- One of the two legs of a rocker that swings a robot's arm toward a cow. It moves, so its weight counts.
- Datum: the lower pivot's centre, with heights along the leg.
- Bottom: a threaded plug closes the leg. Its flange, 30 mm across, ends 32 mm up, and its 25.8 mm spigot enters the leg.
- Tie to the other leg: a 28 mm tube at 90 mm.
- Upper pivot: 800 mm up and 80 mm behind the leg, on a welded bracket whose gusset meets the leg from 722 to 772 mm. It takes up to 700 N toward the lower pivot.
- Top: a 30 x 2 mm cross tube with its axis at 825 mm. It passes on 140 N across the leg, applied 867 mm up.
- Dairy air and hosing. Make 4 a year.

Bending at the gusset's foot decides the section. There the line between the pivots runs 72 mm behind the leg, so 700 N makes 50 N m, and the cross force adds 9. A 30 x 2 tube has a section modulus of 1,155 mm³: about 51 MPa, or 55 with the direct load. Beside a weld 6061 keeps roughly 100 MPa, so this holds, at a third of steel's weight.

The 26 mm bore takes the plug's spigot with 0.2 mm of play, and the 30 mm outside matches its flange.

The tube starts square at 32 mm. At the top it is mitred at 45° where its axis meets the cross tube's, at 825 mm. Two equal tubes then close on each other with one even seam and no cap.

It is two saw cuts from stock, then TIG welding and paint. The tie is coped to the leg, so the leg itself needs no holes.

The model, in FreeCAD:

```python
"""Front leg."""

import math
import FreeCAD as App
import Part
from FreeCAD import Vector

TUBE, WALL = 30, 2
EYE_SET = 26  # from the lower pivot's centre to the near face of the plug's flange
INSERT_FLANGE = 6
FRONT_TOP = 825


def ring(d, wall, z, length):
    outer = Part.makeCylinder(d / 2, length, Vector(0, 0, z))
    inner = Part.makeCylinder(d / 2 - wall, length, Vector(0, 0, z))
    return outer.cut(inner)


def mitre(shape, z, degrees):
    """A saw cut through the axis at z that rises by degrees toward +x."""
    rise = TUBE * math.tan(math.radians(degrees))
    profile = Part.makePolygon([
        Vector(-TUBE, -TUBE, z - rise),
        Vector(TUBE, -TUBE, z + rise),
        Vector(TUBE, -TUBE, z + 2 * TUBE),
        Vector(-TUBE, -TUBE, z + 2 * TUBE),
        Vector(-TUBE, -TUBE, z - rise),
    ])
    return shape.cut(Part.Face(profile).extrude(Vector(0, 2 * TUBE, 0)))


LEG_START = EYE_SET + INSERT_FLANGE
start = LEG_START
end = FRONT_TOP

leg = ring(TUBE, WALL, start, end - start + TUBE)
leg = mitre(leg, end, -45)

result = leg
Part.show(result)
```
